Each suspension arm of our tracked carrier swings on one pin that stands out from the hull's side. A machine has six, so we need 600 a year.

Take the hull's outer face as zero, outboard positive. The wall is 8 mm thick there, with a reamed 18 mm hole and 30 mm of free depth inside. The arm's hub has two plain bushes of 20 mm bore. With their flanges they reach from 5 to 38 mm, and a 1 mm thrust washer follows. The arm needs 0.2 mm of end play and must come off outward without disturbing the pin.

It swings 20 degrees, slowly but all day. At full bump the pin takes about 1.1 kN across it and 85 N m of bending at the wall, 80 N m where the hub begins. Mud and water outside; the bushes are greased. An O-ring round the inboard bush's flange, 34 mm across, seals against the pin's collar, and a rubber cap on the hub's outer end leaves the pin room up to 43.3 mm.

The pin is a cantilever, so the joint at the wall matters most. A collar, 36 mm across flats and 4.8 mm thick, sits flat on the wall, and an M16 stud pulls it tight from inside. Under 85 N m the collar would tip over its edge, 18 mm out, at 4.7 kN of clamp. To keep its whole seat pressed to the wall, a ring 36 mm outside and 18 mm inside, the nut must keep at least 85 N m x 763 mm² / 4294 mm³ = 15.1 kN, still little for an M16. A 17.96 mm shank, 6 mm long, locates the pin in the reamed hole, so the thread doesn't carry side load.

Turning it from hexagon bar leaves the flats on the collar for a spanner. The journal is 19.96 mm, which gives the bushes a running fit. Its stress is 80 N m / 781 mm³ = 102 MPa, low for quenched and tempered 42CrMo4, with room left for side knocks.

The collar's thickness leaves the 0.2 mm of end play. A circlip groove begins 39 mm out, just past the thrust washer, so the arm comes off with pliers. The pin ends at 42.8 mm, 0.5 mm short of the cap. Zinc plating protects it.

CAD program (CadQuery, mm):

```python
"""Pivot pin."""

import cadquery as cq
import math

HULL_X = 225
DOUBLER_T = 5
DOUBLER_X = HULL_X + DOUBLER_T
WHEEL_W = 88
ARM_HUB_X = 236.5
ARM_HUB_L = 30
ARM_BUSH = (20, 23, 11.5, 30, 1.5)
RUN, END_PLAY = 0.04, 0.2
PITCH = {3: 0.5, 4: 0.7, 5: 0.8, 6: 1, 8: 1.25, 10: 1.5, 12: 1.75, 16: 2}
PIVOT_HOLE = 18
SHANK_L = 6
PIVOT_CLIP_X = ARM_HUB_X + ARM_HUB_L + ARM_BUSH[4] + 1
PIVOT_PIN = dict(af=36, collar=ARM_HUB_X - ARM_BUSH[4] - END_PLAY - DOUBLER_X, stud=(16, 28), shank=PIVOT_HOLE - RUN,
                 steps=[(ARM_BUSH[0] - RUN, PIVOT_CLIP_X + 3.8 - DOUBLER_X)], clip=(19, PIVOT_CLIP_X - DOUBLER_X, 1.3))


def turned(*profile):
    """A body of revolution about z through points (radius, z)."""
    return cq.Workplane("XZ").polyline(profile).close().revolve(360, (0, 0), (0, 1))


def ring(bore, outside, length, z):
    return cq.Workplane("XY", origin=(0, 0, z)).circle(outside / 2).circle(bore / 2).extrude(length)


def relief(d):
    """Diameter and width of the undercut behind a thread."""
    return round(d - 1.4 * PITCH[d], 1), 2 * PITCH[d]


def pin_ends(af, collar, steps, stud, shank, clip):
    """A pin's outline from each tip to its collar, as (radius, z), and its grooves as (diameter, from, width)."""
    corner, front, start = 0.6 * af, [], collar
    for d, end in steps:
        front, start = [(d / 2 - 0.5, end), (d / 2, end - 0.5), (d / 2, start)] + front, end
    front += [(af / 2, collar), (corner, collar - (corner - af / 2) / 2)]
    d, length = stud
    back = [
        (d / 2 - 1.3, -length), (d / 2, 1.3 - length), (d / 2, -SHANK_L),
        (shank / 2 - 0.5, -SHANK_L), (shank / 2, 0.5 - SHANK_L), (shank / 2, 0),
        (af / 2, 0), (corner, (corner - af / 2) / 2),
    ]
    neck_d, neck_w = relief(d)
    return front, back, [clip, (neck_d, -SHANK_L - neck_w, neck_w)]


sizes = PIVOT_PIN

front, back, grooves = pin_ends(**sizes)
hexagon = (
    cq.Workplane("XY")
    .polygon(6, sizes["af"] / math.cos(math.radians(30)))
    .extrude(WHEEL_W * 2, both=True)
)
body = turned((0, back[0][1]), *back, *front[::-1], (0, front[0][1])).intersect(hexagon)
for d, start, width in grooves:
    body = body.cut(ring(d, 2 * sizes["af"], width, start))

result = body
```
